The nose camera of a small drone sits in a head that the user tilts by hand from straight ahead to straight down, where it must stay in flight. Two of these parts enclose the camera; 200,000 a year. Distances are from the tilt axis, forward positive.

- Camera module: an 8 x 8 block from −1.2 to 2.6, then a 7 mm lens barrel to 12.4. The glass bulges 0.6 further, within 4.4 diameter. A flexible strip, 9.5 wide, leaves at the rear.
- The body carries the head in two open saddles, 4.2 wide, whose inner faces lie 6.82 either side of the centre and whose outer faces lie at 8.3.
- A rubber ring, bore 4 and cord 1, sits against each inner face and must be squeezed to about 0.8 for friction.
- End stops on the lens barrel: the body's edge 4.8 above the axis when looking ahead, and 4.77 behind it when looking down.

I split the head along the lens axis, so that two identical halves, glued face to face, make the whole and one ABS mould is enough.

Each half has a drum of 6.5 radius, 6 deep from the joint, and a 4 mm trunnion, 2.6 long, that reaches through its saddle. The drum's end leaves 0.82 to the saddle's face, so the 1 mm ring is squeezed by 0.18 and gives the friction.

The lens tube is 9.5 in diameter and 13.6 long. It clears the body's edges by only 0.05 and 0.02, so it stops close to level and close to vertical. A lip of 5 mm bore in front of the barrel and a rib behind the block trap the module with 0.1 and 0.2 of play. The lip flares forward to keep out of the picture, and the tube ends ahead of the glass to guard it.

The strip leaves through a slot at the back, 1.5 high. The trunnion is cored to a 1 mm wall so that it doesn't sink.

The part in build123d (millimetres):

```python
"""Camera half. Two of these, face to face, make the head.

Drawn with the tilt axis along z, the joint face on z = 0 and the lens toward +x.
"""

import math
from build123d import *

WALL = 1.2
RIB = 1.0
CORE_DRAFT = 0.75  # bosses, ribs and bores
SHUT_OFF = 3  # edges of openings at which the core shuts on the cavity
ARM_DRAFT = 1
DRUM_R, DRUM_W, BARREL_D, BARREL_L = 6.5, 12, 9.5, 13.6
TRUNNION_D = 4
TRUNNION_L = 2.6
LENS_D = 7
LENS_FRONT = 12.4
HOLDER_X = (-1.2, 2.6)
STRIP_W = 9.5


def tan(degrees):
    return math.tan(math.radians(degrees))


def rectangle(x0, x1, y0, y1):
    return [(x0, y0), (x1, y0), (x1, y1), (x0, y1)]


def outline(points, z, inset=0.0):
    """A counter-clockwise polygon at height z, each side moved inward by inset."""
    corners = [Vector(*p, z) for p in points]
    normals = [Vector(0, 0, 1).cross((b - a).normalized()) for a, b in zip(corners, corners[1:] + corners[:1])]
    return Wire.make_polygon([c + (m + n) * (inset / (1 + m.dot(n))) for c, m, n in zip(corners, normals[-1:] + normals, normals)])


def skin(wires):
    return Solid.make_loft(wires, ruled=True)


def block(points, z0, z1, draft=CORE_DRAFT, inset=0.0):
    """A prism with this outline at z0 that narrows toward z1; a negative draft widens it."""
    return skin([outline(points, z0, inset), outline(points, z1, inset + abs(z1 - z0) * tan(draft))])


def post(d, z0, z1, draft=CORE_DRAFT):
    """A round post of diameter d at z0 that narrows toward z1; a negative draft widens it."""
    base = Plane((0, 0, z0), x_dir=(1, 0, 0), z_dir=(0, 0, 1 if z1 > z0 else -1))
    if not draft:
        return Solid.make_cylinder(d / 2, abs(z1 - z0), base)
    return Solid.make_cone(d / 2, d / 2 - abs(z1 - z0) * tan(draft), abs(z1 - z0), base)


def camera_room():
    """All that is hollowed out of a camera half from its joint face."""
    bore = LENS_D / 2 + 0.05
    with BuildPart() as room:
        add(post(2 * (DRUM_R - WALL), 0, DRUM_W / 2 - WALL, ARM_DRAFT))
        add(post(TRUNNION_D - 2 * RIB, DRUM_W / 2 - WALL, DRUM_W / 2 + TRUNNION_L - WALL, 0))
        with BuildSketch():
            Polygon((0, 0), (BARREL_L + 0.7, 0), (BARREL_L + 0.5, 3.2), (LENS_FRONT + 0.1, 2.5), (LENS_FRONT + 0.1, bore), (0, bore), align=None)
        revolve(axis=Axis.X, revolution_arc=180)
        add(block(rectangle(-DRUM_R - 1, -4, -0.75, 0.75), 0, STRIP_W / 2 + 0.05, SHUT_OFF))  # way for the strip
        add(block(rectangle(-DRUM_R, HOLDER_X[0] - 0.2, 1.8, 2.8), 0, DRUM_W / 2, -CORE_DRAFT), mode=Mode.SUBTRACT)  # stop behind the module
    return room.part


with BuildPart() as half:
    add(post(2 * DRUM_R, 0, DRUM_W / 2, ARM_DRAFT))
    chamfer(half.edges().sort_by(Axis.Z)[-1], 0.5)
    with BuildSketch():
        Polygon((0, 0), (BARREL_L, 0), (BARREL_L, BARREL_D / 2 - 0.6), (BARREL_L - 0.6, BARREL_D / 2), (0, BARREL_D / 2), align=None)
    revolve(axis=Axis.X, revolution_arc=180)
    add(post(TRUNNION_D, DRUM_W / 2, DRUM_W / 2 + TRUNNION_L, 0))
    chamfer(half.edges().sort_by(Axis.Z)[-1], 0.3)
    add(camera_room(), mode=Mode.SUBTRACT)

result = half.part
```
